Air leaves an equipment cabinet through a 120 mm axial fan mounted behind the rear panel. The panel's opening is 107.5 mm square with 16 mm corner radii, and the fan's four M4 screws sit on a 105 mm square around the same centre. The part we need lies between panel and fan. It must keep a 12 mm test finger off the blades while leaving at least 65% of its field open to the air. It is in plain view from outside. Make 40 a year.

Fingers want small holes and the fan wants open area. Hexagonal cells serve both, since the webs between them have the same width everywhere. Cells of 6.1 mm across flats at a pitch of 7.1 leave 1 mm webs and an open share of (6.1/7.1)² = 74%. A 12 mm finger can't enter.

The plate is 0.8 mm steel, 124 mm square, so it reaches 2 mm past the fan all round and is clamped by the fan's own screws through four 4.5 mm holes. Cells closer than 8 mm to a screw are left out, which gives the screws solid metal to press on.

Some 280 cells would justify a die at high volume. For 40 plates a laser cuts them from a file. Paint keeps the plain steel from rusting.

CAD program (FreeCAD, mm):

```python
"""Fan guard."""

import math
import FreeCAD as App
import Part
from FreeCAD import Vector

FAN_OPENING = 107.5
FAN_S = 120
FAN_P = 105
GUARD_T, GUARD_CELL, GUARD_PITCH = 0.8, 6.1, 7.1
CLEAR = {3: 3.4, 4: 4.5, 5: 5.5, 8: 9}
BOTH = (-1, 1)


def corners(a, b, z=0):
    return [(i * a / 2, j * b / 2, z) for i in BOTH for j in BOTH]


def perforate(outline, holes, t):
    """A sheet of thickness t on z = 0, with very many holes."""
    face = Part.makeFace([outline] + holes, "Part::FaceMakerBullseye")
    return face.extrude(Vector(0, 0, t))


def staggered(pitch, row, reach_x, reach_y):
    """Points in staggered rows, as far as the reaches go."""
    columns, rows = int(reach_x / pitch) + 1, int(reach_y / row)
    points = [((i + j % 2 / 2) * pitch, j * row) for j in range(-rows, rows + 1) for i in range(-columns, columns + 1)]
    return [(x, y) for x, y in points if abs(x) <= reach_x]


def circles(d, points):
    return [Part.Wire(Part.makeCircle(d / 2, Vector(*point))) for point in points]


def make_fan_guard():
    reach = FAN_OPENING / 2 + 1
    radius = GUARD_CELL / 2 / math.cos(math.radians(30))
    angles = [math.radians(60 * i) for i in range(6)]
    points = [Vector(radius * math.cos(a), radius * math.sin(a), 0) for a in angles]
    cell = Part.makePolygon(points + points[:1])
    screws = corners(FAN_P, FAN_P)
    field = [(x, y) for y, x in staggered(GUARD_PITCH, GUARD_PITCH * math.sin(math.radians(60)), reach, reach + 1)
             if all(math.dist((x, y), screw[:2]) > 8 for screw in screws)]
    side = FAN_S + 4
    outline = Part.makePolygon([Vector(x * side / 2, y * side / 2, 0)
                                for x, y in ((-1, -1), (1, -1), (1, 1), (-1, 1), (-1, -1))])
    cells = [cell.translated(Vector(x, y, 0)) for x, y in field]
    return perforate(outline, cells + circles(CLEAR[4], screws), GUARD_T)


result = make_fan_guard()
Part.show(result)
```
